Housing for a laboratory hotplate stirrer; 20,000 a year. Coordinates x, y, z in mm: right, rearward, up from the bench under the motor shaft.

- Hot top, 180 N: M4 at (±75, ±56, 69.7); its 22 mm lead bush ends at (0, 68, 53).
- M4: motor (±24, 0, 44), earth (48, 80, 44), base (±80, −90, 44), (±80, 74, 44), (0, −192, 22).
- M3: power board (−88 and −38, −75 and 59, 48), heater triac to cool (−65, 76, 46.4), five cable ties.
- Front panel, 31° slope, under a 0.5 mm film overlay with a 48 × 22 × 1 mm window: 6 mm control shafts at (−23.5 and 51.5, −178, 46); control board with display 11 mm below.
- Rear wall: C14 inlet (x 22, z 38), 18 mm thermometer socket (x 66, z 41.5). Left wall: 13 × 19.2 mm rocker.
- M10 support rod: (95.5, 113, 66).
- Keep acid splashes out; stay below 60 °C at 25 °C ambient with 50 W arriving from above.

Nearly everything in the stirrer screws to this part. I die-cast it in A380 aluminium, then tap and powder coat it. One shot forms 26 posts and bosses, which folded sheet would need added one by one. Walls are 2.5 mm, except the front one, which grows from about 2 mm at its lower edge to over 5 mm under the panel.

The four posts stand 11.7 mm above the deck, which leaves air under the hot top. With the vessel centred, each carries 180 / 4 = 45 N. They are cored from below, with a 3 mm cap for the screw.

Collars keep spills on the deck out of the openings: 11.7 mm high round the shaft, 17 mm round the leads. A hood over the inlet rises 2.5 mm above the deck. The control shafts pass through lips 5.4 mm above the panel.

The triac's pad stays uncoated, so that the casting takes its heat. The face of the earth boss and all threads are masked too: powder coat insulates, and the earth lug must meet bare metal. The rod gets 16 mm of thread.

With the stirrer at rest I estimate nearly 70 °C, still to be tested. The 60 °C limit is missed unless less heat arrives from above.

CAD program (CadQuery, mm):

```python
"""Housing."""

import cadquery as cq
from math import cos, radians, sin, sqrt, tan

DRAFT, EDGE_R, CORNER_R = 2, 3, 9
WALL = 2.5
HALF_W, WIDEST_Y, PLAN_Z, BOW_R, SIDE_TAPER, REAR_Y, REAR_R = 110, -90, 31, 620, 1.2, 120, 15
DECK_Z, DECK_Y, GUTTER_R, POD_BACK = 58, -106, 4.5, 35
SEAM = (20, 33, 1400)  # y and z of the arch's crown, and its radius
SLOPE, PANEL_Y, PANEL_Z, PANEL_L, RIM, RIM_H, BEVEL = 31, -137.5, 70.5, 78, 5.5, 1.2, 35
NOSE_Y = -206
NOSE_Z = 15
NOSE_R = 320
NOSE_LEAN = 15
ROD_AT, ROD_BOSS_D, ROD_Z, ROD_WAIST_Z, ROD_NECK_Z, ROD_FOOT_Z, ROD_THREAD = (95.5, 113), 20, 66, 56, 48, 40, 16
POSTS, POST_D, POST_CAP = [(x, y) for x in (-75, 75) for y in (-56, 56)], 14, 3
WELL_D, SHAFT_HOLE, DUCT_AT, DUCT_D, DUCT_Z = 34, 18, (0, 68), 23, 75
CEILING, BOSS_Z, BOARD_Z = DECK_Z - WALL, 44, 48
BASE_SCREWS = [(x, y) for x in (-80, 80) for y in (-90, 74)]
NOSE_SCREW = (0, -192)
NOSE_BOSS_Z = 22
MOTOR_SCREWS = [(-24, 0), (24, 0)]
EARTH_AT = (48, 80)
TIES = [(-35, 90, 90), (-98.5, 15, 180), (-98.5, -65, 0), (46, 25, 180), (46, -70, 0)]
MOUNT_EAR = 9
TIE_SCREWS = [(x - MOUNT_EAR * sin(radians(turn)), y + MOUNT_EAR * cos(radians(turn))) for x, y, turn in TIES]
M4_THREAD, M4_DRILL, M3_THREAD, M3_DRILL = 9, 11, 5.5, 7
INLET_X, INLET_Z, INLET_W, INLET_H = 22, 38, 27.5, 31  # IEC 60320 C14 with fuse drawer
INLET_Y = 122
INLET_FLANGE = 44
INLET_SCREWS = [(-18, 0), (18, 0)]
HOOD_W, HOOD_L, HOOD_Z, HOOD_H = 53, 11, 56, 4.5
SOCKET_X, SOCKET_Z, SOCKET_D, SOCKET_FLAT, SOCKET_PLAY = 66, 41.5, 18, 8, 0.4  # DIN 12878 thermometer socket
SWITCH_ANGLE = -5
SWITCH_Z = 44
SWITCH_W = 13
SWITCH_H = 19.2
OVERLAY_SIDE = [(101.5, 0), (99, -35), (94, -64)]
KNOBS = [(-23.5, -47.5), (51.5, -47.5)]
COLLAR_D = 37.5
COLLAR_H = 2.4
KNOB_HOLE = 10
DRIP_LIP_D = 13
DRIP_LIP_H = 3
WINDOW_AT, WINDOW_W, WINDOW_H, WINDOW_T, WINDOW_LAP = (-26.5, -15), 48, 22, 1, 2.6
PCB_T = 1.6
CONTROL_N = -11
CONTROL_SCREWS = [(-56, -9), (-45, -54), (73, -9), (73, -54)]
POWER_SCREWS = [(x, y) for x in (-88, -38) for y in (-75, 59)]
TRIAC_AT = (-65, 76)
TRIAC_Z = BOARD_Z - PCB_T
SKIRT_Z = 78.5
TRAY_T = 1.5
PAN_Z = SKIRT_Z - 1.5  # underside of the hot top's tray, 1.5 below the top's rim
TRAY_Z, SPACER_L = PAN_Z + TRAY_T, 8
SHIELD_T = 0.8
SHIELD_Z = TRAY_Z - SPACER_L - SHIELD_T
CAP_Z = SHIELD_Z - POST_CAP
BUSH_FOOT = 53
up = lambda z: cq.Plane((0, 0, z), (1, 0, 0), (0, 0, 1))
slant = lambda angle: tan(radians(angle))
tilted = lambda origin, angle: cq.Plane(origin, (1, 0, 0), (0, -sin(radians(angle)), cos(radians(angle))))
PANEL = tilted((0, PANEL_Y, PANEL_Z), SLOPE)
on_panel = lambda x, v, n=0: PANEL.toWorldCoords((x, v, n))
panel_at = lambda n: tilted(on_panel(0, 0, n), SLOPE)
on_bow = lambda angle, inset: (HALF_W - BOW_R + (BOW_R - inset) * cos(radians(angle)), WIDEST_Y + (BOW_R - inset) * sin(radians(angle)))
lean_in = lambda z: (z - PLAN_Z) * slant(DRAFT)
SOCKET = (SOCKET_X, REAR_Y - lean_in(SOCKET_Z), SOCKET_Z)
INLET = cq.Plane((INLET_X, INLET_Y, INLET_Z), (-1, 0, 0), (0, 1, 0))
flank = on_bow(SWITCH_ANGLE, lean_in(SWITCH_Z))
SWITCH = (-flank[0], flank[1], SWITCH_Z)


def cones(plane, places, d, length, taper=DRAFT):
    """Drafted bosses or cored holes: d across on the plane, and wider along the length."""
    wide, narrow = d / 2 + abs(length) * slant(taper), d / 2
    cone = cq.Solid.makeCone(narrow, wide, abs(length), cq.Vector(0, 0, 0), cq.Vector(0, 0, length))
    return cq.Workplane(plane).pushPoints(places).eachpoint(lambda loc: cone.moved(loc), True)


def rounded(width, height, radius):
    """A rectangle with round corners."""
    return cq.Sketch().rect(width, height).vertices().fillet(radius)


def plan(inset):
    """The outline of housing and base: bowed sides and round rear corners."""
    (x0, y0), (x1, y1), (x2, y2) = [on_bow(angle, inset) for angle in (-13, 0, SIDE_TAPER)]
    rear_y = REAR_Y - inset
    rear_x = x2 - (rear_y - y2) * slant(SIDE_TAPER)
    outline = (
        cq.Workplane("XY")
        .moveTo(x0, y0)
        .threePointArc((x1, y1), (x2, y2))
        .lineTo(rear_x, rear_y)
        .lineTo(-rear_x, rear_y)
        .lineTo(-x2, y2)
        .threePointArc((-x1, y1), (-x0, y0))
        .close()
    )
    return cq.Sketch().face(outline.val()).vertices(">Y").fillet(REAR_R - inset)


def nose(inset, lean):
    """All that lies behind the bowed front."""
    front = cq.Workplane(tilted((0, NOSE_Y, NOSE_Z), lean)).workplane(offset=-300)
    return front.center(0, NOSE_R).circle(NOSE_R - inset).extrude(600)


def below(y, z, radius):
    """All that lies under an arch."""
    return cq.Workplane("YZ", origin=(-200, 0, 0)).center(y, z - radius).circle(radius).extrude(400)


def over_panel(n):
    """All that lies over the panel's plane, raised by n."""
    return cq.Workplane(panel_at(n)).rect(400, 400).extrude(100)


def hull(inset):
    """The housing's outer body, or the room in it behind a wall of this thickness."""
    toe, peak = [on_panel(0, v, 0 if inset else RIM_H) for v in (-120, RIM)]
    drop = (DECK_Y - peak.y - (peak.z - DECK_Z) * slant(POD_BACK)) / (slant(POD_BACK) + slant(3))
    points = [(toe.y, -20), (140, -20), (140, DECK_Z), (DECK_Y, DECK_Z), (DECK_Y - drop * slant(3), DECK_Z - drop), (peak.y, peak.z), (toe.y, toe.z)]
    side = cq.Wire.makePolygon([cq.Vector(-120, y, z) for y, z in points], close=True)
    gutter = min(side.Vertices(), key=lambda v: abs(v.Z - (DECK_Z - drop)))
    side = side.fillet2D(GUTTER_R, [gutter])
    if inset:
        side = side.offset2D(-inset, "intersection")[0]
    body = (
        cq.Workplane("XY")
        .placeSketch(plan(inset + lean_in(0)))
        .extrude(80, taper=DRAFT)
        .intersect(cq.Workplane("YZ").add(side).toPending().extrude(240))
        .intersect(nose(0.8 * inset, -DRAFT if inset else NOSE_LEAN))
    )
    tops = lambda: body.faces().filter(lambda f: f.geomType() == "PLANE" and f.normalAt().z > 0.8).edges()
    rims = tops().vals()
    body = (
        body.edges()
        .filter(lambda e: abs(e.Center().x) > 90 and e.Center().y < DECK_Y + 5 and e.Center().z > 1)
        .filter(lambda e: not any(e.isSame(rim) for rim in rims))
        .fillet(CORNER_R - inset)
    )
    return tops().fillet(EDGE_R - inset / 2)


def overlay_outline(grow):
    (x0, v0), (x1, v1), (x2, v2) = [(x + grow, v + grow * k) for (x, v), k in zip(OVERLAY_SIDE, (1, 0, -1))]
    outline = (
        cq.Workplane("XY")
        .moveTo(-x0, v0)
        .threePointArc((-x1, v1), (-x2, v2))
        .threePointArc((0, -PANEL_L - grow), (x2, v2))
        .threePointArc((x1, v1), (x0, v0))
        .close()
    )
    return cq.Sketch().face(outline.val()).vertices().fillet(4.5 + grow)


def panel_opening(grow):
    """An upright prism through the panel, larger than the window by this much all round."""
    return (
        cq.Workplane("XY", origin=on_panel(*WINDOW_AT, -WINDOW_T) - cq.Vector(0, 0, 10))
        .placeSketch(rounded(WINDOW_W + 2 * grow, (WINDOW_H + 2 * grow) * cos(radians(SLOPE)), 2))
        .extrude(18, taper=1.5)
    )


def wall_openings():
    """The opening behind the window, the notch for the inlet, and the holes for switch and socket, with room for the coat."""
    notch = (
        cq.Workplane("XY", origin=(INLET_X, REAR_Y, 25))
        .rect(INLET_W + 1.6, 14)
        .extrude(INLET_Z + INLET_H / 2 + 0.3 - 25, taper=1)
    )
    switch = (
        cq.Workplane("YZ", origin=(SWITCH[0] - 2, SWITCH[1] + 0.1, SWITCH[2] - 0.1))
        .placeSketch(rounded(SWITCH_W + 0.7, SWITCH_H + 0.6, 0.5))
        .extrude(7, taper=2)
    )
    d, flat_at, grow = SOCKET_D + SOCKET_PLAY, SOCKET_FLAT + SOCKET_PLAY / 2, (WALL + 2) * slant(DRAFT)
    socket = cq.Workplane(cq.Plane(SOCKET, INLET.xDir, INLET.zDir)).workplane(offset=-WALL - 1)
    socket = flatted(socket, d, flat_at).workplane(offset=WALL + 2)
    socket = flatted(socket, d + 2 * grow, flat_at + grow).loft(ruled=True)
    return panel_opening(-WINDOW_LAP), notch, switch, socket


def casting():
    """The housing as it leaves the die."""
    m4_bosses = BASE_SCREWS + MOTOR_SCREWS + [EARTH_AT]
    housing = (
        hull(0)
        .union(cones(up(SHIELD_Z), POSTS, POST_D, DECK_Z - SHIELD_Z, 3))
        .union(cones(up(SHIELD_Z), [(0, 0)], WELL_D, DECK_Z - SHIELD_Z, 3))
        .union(cones(up(DUCT_Z), [DUCT_AT], DUCT_D + 2 * WALL, DECK_Z - DUCT_Z, 3))
        .edges(cq.selectors.BoxSelector((-90, -70, DECK_Z - 0.01), (90, 90, DECK_Z + 0.01)))
        .fillet(2)
    )
    # An upright land for the inlet, under a hood that dams the deck and leads spills past it
    land = (
        cq.Workplane(INLET)
        .workplane(offset=-4)
        .rect(INLET_FLANGE + 5, 2 * (HOOD_Z + 1 - INLET_Z))
        .extrude(4, taper=10)
    )
    hood = (
        cq.Workplane("XY", origin=(INLET_X, INLET_Y - 1.5, HOOD_Z))
        .placeSketch(rounded(HOOD_W, HOOD_L, 2.5))
        .extrude(HOOD_H, taper=15)
    )
    housing = housing.union(land).union(hood).cut(hull(WALL)).cut(below(*SEAM))
    # Rod boss
    r = ROD_BOSS_D / 2
    boss = (
        cq.Workplane(cq.Plane((*ROD_AT, 0), (0, 1, 0), (1, 0, 0)))
        .polyline([(0, ROD_FOOT_Z), (r - 5, ROD_FOOT_Z), (r - 0.35, ROD_NECK_Z), (r, ROD_WAIST_Z), (r - 0.35, ROD_Z), (0, ROD_Z)])
        .close()
        .revolve(360, (0, 0, 0), (0, 1, 0))
        .faces(">Z")
        .edges()
        .fillet(1)
    )
    housing = housing.union(boss).cut(cones(up(ROD_Z - ROD_THREAD - 5), [ROD_AT], 6.5, ROD_THREAD + 5))
    # Posts and collars, cored from below
    housing = (
        housing.cut(cones(up(CAP_Z), POSTS, 9.5, -13, 3))
        .cut(cones(up(SHIELD_Z), POSTS, 4.5, -4, 4))
        .cut(cones(up(SHIELD_Z - WALL), [(0, 0)], WELL_D - 2 * WALL, -13, 3))
        .cut(cones(up(DUCT_Z), [DUCT_AT], DUCT_D, BUSH_FOOT - DUCT_Z, 3))
    )
    # Panel: the overlay's seat, and under each knob a collar with a lip that keeps drips from the shaft
    seat = (
        cq.Workplane(PANEL)
        .placeSketch(overlay_outline(0.3 + 1.5))
        .extrude(3)
        .faces(cq.selectors.DirectionMinMaxSelector(PANEL.zDir, False))
        .edges()
        .chamfer(1.5)
    )
    housing = (
        housing.cut(seat)
        .union(cones(panel_at(COLLAR_H), KNOBS, COLLAR_D - 2 * COLLAR_H * slant(BEVEL), -COLLAR_H, BEVEL))
        .union(cones(panel_at(COLLAR_H + DRIP_LIP_H), KNOBS, DRIP_LIP_D, -DRIP_LIP_H, BEVEL))
        .cut(cones(PANEL, KNOBS, COLLAR_D - 10, -3, BEVEL))
    )
    for opening in wall_openings():
        housing = housing.cut(opening)
    housing = housing.cut(panel_opening(1.2).intersect(over_panel(-WINDOW_T)))  # the window's seat
    # Bosses
    triac = (  # left bare: the housing is the heater triac's sink
        cq.Workplane("XY", origin=(TRIAC_AT[0], TRIAC_AT[1] - 3.5, TRIAC_Z))
        .slot2D(15, 7, 90)
        .extrude(CEILING - TRIAC_Z, taper=-3)
    )
    housing = (
        housing.union(cones(up(BOSS_Z), m4_bosses, 8, CEILING - BOSS_Z, 3))
        .cut(cones(up(BOSS_Z + 7), m4_bosses, 2.7, -7))
        .union(cones(up(BOARD_Z), POWER_SCREWS + TIE_SCREWS, 6, CEILING - BOARD_Z, 3))
        .union(triac)
    )
    for x, v in CONTROL_SCREWS:
        control = (
            cq.Workplane("XY", origin=on_panel(x, v, CONTROL_N) - cq.Vector(0, 1.5, 4))
            .slot2D(8, 5.6, 90)
            .extrude(20, taper=-DRAFT)
            .intersect(over_panel(CONTROL_N))
            .cut(over_panel(-WALL))
        )
        housing = housing.union(control)
    nose_boss = (
        cones(up(NOSE_BOSS_Z), [NOSE_SCREW], 8, 20, 3)
        .cut(cones(up(NOSE_BOSS_Z + 7), [NOSE_SCREW], 2.7, -7))
        .cut(over_panel(-WALL))
    )
    return housing.union(nose_boss)


def tapped_holes():
    """The housing's threads: place, way in, size, length of thread and depth of drill."""
    rise = cq.Vector(0, 0, 1)
    return [*[(cq.Vector(*p, BOSS_Z), rise, 4, M4_THREAD, M4_DRILL) for p in BASE_SCREWS + MOTOR_SCREWS + [EARTH_AT]],
            (cq.Vector(*NOSE_SCREW, NOSE_BOSS_Z), rise, 4, M4_THREAD, M4_DRILL),
            *[(cq.Vector(*p, BOARD_Z), rise, 3, M3_THREAD, M3_DRILL) for p in POWER_SCREWS + TIE_SCREWS],
            (cq.Vector(*TRIAC_AT, TRIAC_Z), rise, 3, M3_THREAD, M3_DRILL),
            *[(INLET.toWorldCoords(p), INLET.zDir * -1, 3, M3_THREAD + 1, M3_DRILL + 1) for p in INLET_SCREWS],
            *[(on_panel(*p, CONTROL_N), PANEL.zDir, 3, M3_THREAD, M3_DRILL) for p in CONTROL_SCREWS],
            (cq.Vector(*ROD_AT, ROD_Z), rise * -1, 10, ROD_THREAD, ROD_THREAD + 5)]


TAP_DRILL = {3: 2.5, 4: 3.3, 10: 8.5}


def flatted(workplane, d, flat_at):
    """The section of a shaft with a flat toward +x."""
    half = sqrt((d / 2) ** 2 - flat_at**2)
    return workplane.moveTo(flat_at, half).threePointArc((-d / 2, 0), (flat_at, -half)).close()


housing = casting()
for at, way, size, thread, depth in tapped_holes():
    housing = housing.cut(cq.Solid.makeCylinder(size / 2, thread, at, way))
    housing = housing.cut(cq.Solid.makeCylinder(TAP_DRILL[size] / 2, depth, at, way))
housing = housing.cut(cq.Workplane(up(SHIELD_Z)).circle(SHAFT_HOLE / 2).extrude(5, both=True))
housing = housing.cut(cq.Workplane(panel_at(COLLAR_H)).pushPoints(KNOBS).circle(KNOB_HOLE / 2).extrude(DRIP_LIP_H + 1, both=True))

result = housing
```
